At each end of a slotted air cylinder, a soft polyurethane sealing belt runs out through a window in the end block. Something must hold it there against its own tension, a few newtons, for good.

Measure x inward from the block's end face and z from its base. The window is 9.5 mm wide and reaches up to z 30.8; its floor arches from z 25.7 at the sides to 26.9 in the middle. Two ledges narrow it to 5 mm, with tops at z 29.3. The belt lies below, with its web's top at z 28.2 and two ribs on it, 2.5 mm apart at their roots and reaching up to z 29.6. A thin steel dust band lies above, underside at z 30.3. At x 12.5, two M2 set screws, 3.2 mm either side of the centre, press down on the band. Their force must not reach the belt.

The belt is already taut when this part goes in from the end. It is held by its tail, which is trimmed flush with the end face before the part is pushed home. The part may stand out 1.5 mm from the end face. We use 12,000 a year, at 5 to 60 °C.

The part has to slide in over a taut belt and then not let it slip back. I mould it in glass-filled PBT, which is stiff enough for small sharp barbs and creeps little.

A keel 2.2 mm thick fits between the belt's ribs. It has four barbs, 0.5 mm deep and 3.5 mm apart, with long ramps on the inner side and steep faces on the outer. They ride over the belt on the way in and bite when it pulls.

The pull then draws a head, 10.5 × 6.5 mm, onto the end face. It covers the window and stands out only 0.9 mm.

A tongue 8.8 mm wide and 1 mm thick fills the height from the ledges to the dust band. The set screws press band and tongue onto the ledges. The belt's ribs stand 0.3 mm higher than the ledges, so a flat underside would squeeze them and pass some of the screws' force to the belt. A groove 0.4 mm deep and 1.3 mm wide therefore runs along each side of the keel, from head to tip. It clears the ribs by 0.1 mm and leaves the tongue 0.6 mm thick there. The belt takes only the bite of the barbs, and the ledges limit its depth.

CAD program (CadQuery, mm):

```python
"""Belt clamp."""

import cadquery as cq

LEDGE_Z = 29.3
CLAMP_W, CLAMP_LOW, CLAMP_HIGH, CLAMP_T = 10.5, 25.5, 32, 0.9
CLAMP_L, TONGUE_W, BARBS, BARB_L, BARB_H = 21, 8.8, 4, 3.5, 0.5
BAND_SEAT_Z = 29.8
BELT_WEB_Z = 28.2
BACKING_T = 0.5
BAND_Z = BAND_SEAT_Z + BACKING_T
KEEL_T = 2.2
RIB_GROOVE_W, RIB_GROOVE_H = 1.3, 0.4  # room for the belt's ribs, which stand 0.3 above the ledges


def make_belt_clamp():
    """A head that closes the window, a tongue that lies on the ledges under the band, and a barbed keel.

    The barbs slide in over the taut belt and bite when it pulls back; the head then bears on the end face.
    The band screws press band and tongue onto the ledges; grooves in the tongue's underside clear the belt's ribs.
    """
    half, first = TONGUE_W / 2, BARB_L / 2
    tongue = [(0, half), (CLAMP_L - 2, half), (CLAMP_L, half - 0.6)]
    barbs = [(first + k * BARB_L + run, BELT_WEB_Z - drop) for k in range(BARBS) for run, drop in ((0, 0), (0.1, BARB_H), (0.4, BARB_H))]
    keel = [(0, BELT_WEB_Z), *barbs, (first + BARBS * BARB_L, BELT_WEB_Z), (CLAMP_L, LEDGE_Z), (0, LEDGE_Z)]
    head = cq.Workplane("XY", origin=(-CLAMP_T / 2, 0, CLAMP_LOW)).box(
        CLAMP_T, CLAMP_W, CLAMP_HIGH - CLAMP_LOW, centered=(True, True, False)
    )
    tongue_plate = (
        cq.Workplane("XY", origin=(0, 0, LEDGE_Z))
        .polyline(tongue + [(x, -y) for x, y in reversed(tongue)])
        .close()
        .extrude(BAND_Z - LEDGE_Z)
    )
    keel_plate = cq.Workplane("XZ").polyline(keel).close().extrude(KEEL_T / 2, both=True)
    # A groove for the belt's rib on each side of the keel
    grooves = (
        cq.Workplane("XY", origin=(CLAMP_L / 2, 0, LEDGE_Z))
        .pushPoints([(0, side * (KEEL_T + RIB_GROOVE_W) / 2) for side in (-1, 1)])
        .rect(CLAMP_L, RIB_GROOVE_W)
        .extrude(RIB_GROOVE_H)
    )
    return head.union(tongue_plate).union(keel_plate).cut(grooves)


result = make_belt_clamp()
```
